A connector box on a machine bed holds soldered motor terminals at up to 330 V. Its open top has to be closed so that it can be opened only with a tool.

Datum: the middle of the box's top face.

- The box is 150 mm along x and 61.5 mm along y. Its opening is 126 × 47.5 mm, centred.
- M3 threads, 7.5 mm deep, at x = ±33, y = ±27.25.
- The box is held to the bed by two M4 screws in 8 mm counterbores at x = ±70, y = -4.75. They should stay within reach while the box is closed.
- Moving connector blocks pass 18 mm above the top face.
- Loose screws and wire ends fall on it; it is wiped with alcohol.
- 60 a year.

A flat plate is enough. I cut it from 1.5 mm 5052 sheet by laser, round the corners to 2 mm and anodise it.

Its length is a compromise between two neighbours. It must cover the 126 mm opening, but the counterbores begin at x = ±66. At 130 mm it overlaps each end wall by 2 mm and leaves the bed screws free by 1 mm. Across, it takes the box's full 61.5 mm and rests on 7 mm of wall along both sides, where the four M3 screws sit.

Button-head M3 × 8 screws, each on a 0.4 mm lock washer, reach 6.1 mm into the threads. Lid, washers and heads together stand just over 3.5 mm above the box, so the moving blocks clear them by more than 14 mm. A folded rim would stiffen it, but the narrow span does not need one.

Under plain screw heads the plate would have no sure earth: the anodising insulates it from them, and a motor core that comes loose could put up to 330 V on it. So each screw gets a serrated lock washer, DIN 6798 A 3.2, whose teeth bite through the anodising. The box is earthed through its motor inlets; I ask its designer to mask the four M3 threads for anodising. The screws take no thread lock, which could insulate them.

The part in OpenSCAD (millimetres):

```openscad
// Inlet box lid. Its underside is z = 0; the middle of the box's top face is at x = 0, y = 33.75.

$fn = 96;

SADDLE_W = 165;
STAGE_X = 360;
LEFT_W = 57;
LEFT_X = -478.5;
FLAT_Y = -LEFT_X - STAGE_X - SADDLE_W / 2;
BOX_Y = [3, FLAT_Y + LEFT_W / 2];
BOX_SIDE_T = 7;
LID_L = 130;
LID_T = 1.5;
LID_R = 2;
LID_SCREW_X = 33;
CLEAR_3 = 3.4;  // clearance hole for an M3 screw
BOTH = [-1, 1];
eps = 0.01;

// Each head stands on a serrated lock washer, which earths the lid through its anodising.
LID_SCREWS = [
    for (e = BOTH, y = [BOX_Y[0] + BOX_SIDE_T / 2, BOX_Y[1] - BOX_SIDE_T / 2])
        [e * LID_SCREW_X, y]
];

// A rectangle with round corners, from low corner to size.
module rounded_rectangle(corner, size, radius) {
    translate(corner)
        offset(r = radius)
            offset(delta = -radius)
                square(size);
}

difference() {
    linear_extrude(height = LID_T)
        rounded_rectangle([-LID_L / 2, BOX_Y[0]], [LID_L, BOX_Y[1] - BOX_Y[0]], LID_R);

    for (p = LID_SCREWS)
        translate([p[0], p[1], -eps])
            cylinder(d = CLEAR_3, h = LID_T + 2 * eps);
}
```
